Resist or solvent sucked through a spin coater's chuck must be caught before it reaches the pump. This part collects at least 10 mL of it at the lowest point of the vacuum line, and the user takes it off from below to empty it.

It hangs on an aluminium block whose underside is z = 0. An M33 x 1.5 spigot, open in the middle, reaches down to z -11. The spigot's top 3 mm is a plain neck of 30.7 mm with a 30 x 2 O-ring round it. The block's face is 40 mm across, cut to 36 mm over two flats.

On its way down the part passes a 44 mm hole in a cover plate between z -23 and -24.5. A spanner can reach it only below that. The bench is at z -40.

Inside there is up to 93 kPa of vacuum, with photoresist and isopropanol at 10 to 40 °C. Plan for 300 a year.

The cup needs 10 mL below the spigot, within a 44 mm hole and above the bench. I make it 42 mm across and 32 mm high, which leaves 1 mm round it in the cover and 8 mm over the bench. The bore of 31.5 mm runs 17 mm below the spigot: 779 mm² x 17 = 13 mL.

Polypropylene stands both liquids and turns easily from rod. The floor is 4 mm thick. Under full vacuum it sees about 0.75 x 0.093 x (15.75 / 4)² = 1.1 MPa, so it barely bends.

The top is a 33.8 mm gland that squeezes the O-ring by 22% against the neck. A cone at its mouth leads the ring in. The squeeze is radial, so it doesn't depend on how hard the user tightens. The rim stops on the block's face.

Two flats, 38 mm apart, take up the lowest 7 mm. They start 0.5 mm below the cover, where a spanner reaches them.

The cup can't come off while the machine's feet stand straight on the bench. Its rim must sink 24.5 mm to leave the cover, and there are only 8 mm below it, so 16.5 mm are missing. A shorter cup is no way out: at 15.5 mm high it would end above the cover, out of a spanner's reach. So I ask the machine's designer to supply 30 mm blocks to stand its feet on for emptying, and to call for them in the manual. On them the cup has 8 + 30 = 38 mm below it, and its rim leaves the cover with 13.5 mm to spare. The machine has to stay level meanwhile: laid on its side, it would let part of the 10 mL run back into the block.

CAD program (CadQuery, mm):

```python
"""Catch cup. The lowest point of the vacuum line. It hangs from z = 0, and unscrews by its two flats under the machine."""

import cadquery as cq

EDGE = 0.5  # edge break and lead-in
CUP_THREAD = 33
CUP_PITCH = 1.5
CUP_UNDERCUT = (30.7, 3)
CUP_D, CUP_H, CUP_FLOOR, CUP_TAP_L, CUP_FLATS, CUP_FLAT_H = 42, 32, 4, 14, 38, 7  # holds 13 mL under the spigot
CUP_BORE = CUP_THREAD - CUP_PITCH
CUP_GLAND_D = 33.8
CUP_GLAND_LEAD = 0.8


def half_section(*corners):
    """The section of a turned piece, from corners (diameter, z)."""
    return cq.Workplane("XZ").polyline([(d / 2, z) for d, z in corners]).close()


gland, floor = -CUP_UNDERCUT[1], CUP_FLOOR - CUP_H
cup = (
    half_section(
        (0, -CUP_H), (CUP_D, -CUP_H), (CUP_D, 0), (CUP_GLAND_D + 2 * EDGE, 0), (CUP_GLAND_D, -CUP_GLAND_LEAD), (CUP_GLAND_D, gland),
        (CUP_THREAD, gland), (CUP_THREAD, -CUP_TAP_L), (CUP_BORE, -CUP_TAP_L), (CUP_BORE, floor), (0, floor),
    )
    .revolve(360, (0, 0, 0), (0, 1, 0))
    .edges(cq.selectors.RadiusNthSelector(-1))
    .chamfer(EDGE)
)
flats = (
    cq.Workplane("XY", origin=(0, 0, -CUP_H))
    .rarray(1, CUP_FLATS + CUP_D, 1, 2)
    .rect(CUP_D, CUP_D)
    .extrude(CUP_FLAT_H)
)

result = cup.cut(flats)
```
